At the open mouth of a sliding splined sleeve, a rubber wiper and a split steel stop ring have to be held in place, and still come off for repair. Taking the ring's outer face as zero, the ring is 40 mm across and stands 0.1 mm proud of the sleeve, which has an M44 x 1 outside thread running 8 mm back from its end; the wiper has a flange 36.5 mm across and 2 mm thick that seals when squeezed by a fifth, then a 34 mm body out to 9 mm, where a 35 mm bead begins. The part must pass over shaft teeth 33.7 mm across, take the knock when the shaft is pulled fully open, and resist oil and wash water at 3,000 rpm; yearly need, 6,000.

A screwed cap clamps both pieces at once and comes off again. It is turned from S355 tube, since most of its middle is open, and painted against rust.

The recess for the wiper's flange is 1.6 mm deep, which squeezes 2 mm of rubber by a fifth. At 37.5 mm across it gives the rubber room to spread, and it leaves a steel face that bears on the ring's outer 1.25 mm. The ring is thus held metal to metal, and the knock goes into the thread.

The nose is bored 34 mm, which fits the wiper's body and passes the 33.7 mm teeth. It ends at 9 mm, under the bead. The skirt is 8 mm long and 51 mm outside, 3.5 mm thick over the thread, with a relief at the bottom where the threading tool runs out.

CAD program (OpenSCAD, mm):

```openscad
// Seal cap.

$fn = 96;

CHAMFER = 0.5;
SLEEVE_D = 44;
CAP_D = 51;
CAP_SKIRT = 8;
CAP_FACE = 4;
CAP_R = 1.5;
CAP_LEAD = 1;
NOSE_D = 38;
NOSE_END = 9;
RELIEF_D = 44.4;
RELIEF_W = 2.15;
NOSE_BORE = 34;
RECESS_D = 37.5;
SEAL_FLANGE_T = 2;
RECESS = 0.8 * SEAL_FLANGE_T;

r = CAP_D / 2;
thread = SLEEVE_D / 2;
eps = 0.01;

// Points on an arc about c, from angle a to angle b.
function arc(c, radius, a, b, steps = 24) =
    [for (i = [0 : steps])
        let (t = a + (b - a) * i / steps)
        c + radius * [cos(t), sin(t)]];

// A solid of revolution. Corners are (radius, z) about Z.
module turned(corners) {
    rotate_extrude() polygon(corners);
}

module cap() {
    difference() {
        turned(concat(
            [[0, -CAP_SKIRT], [r - CHAMFER, -CAP_SKIRT], [r, CHAMFER - CAP_SKIRT]],
            arc([r - CAP_R, CAP_FACE - CAP_R], CAP_R, 0, 90),
            arc([NOSE_D / 2 + CAP_R, CAP_FACE + CAP_R], CAP_R, 270, 180),
            [[NOSE_D / 2, NOSE_END], [0, NOSE_END]]
        ));

        turned([
            [0, -CAP_SKIRT - eps], [thread + CAP_LEAD, -CAP_SKIRT - eps],
            [thread + CAP_LEAD, -CAP_SKIRT], [thread, CHAMFER - CAP_SKIRT], [thread, -RELIEF_W],
            [RELIEF_D / 2, -RELIEF_W], [RELIEF_D / 2, 0], [0, 0]
        ]);

        translate([0, 0, -eps]) {
            cylinder(d = RECESS_D, h = RECESS + eps);
            cylinder(d = NOSE_BORE, h = NOSE_END + 2 * eps);
        }
    }
}

cap();
```
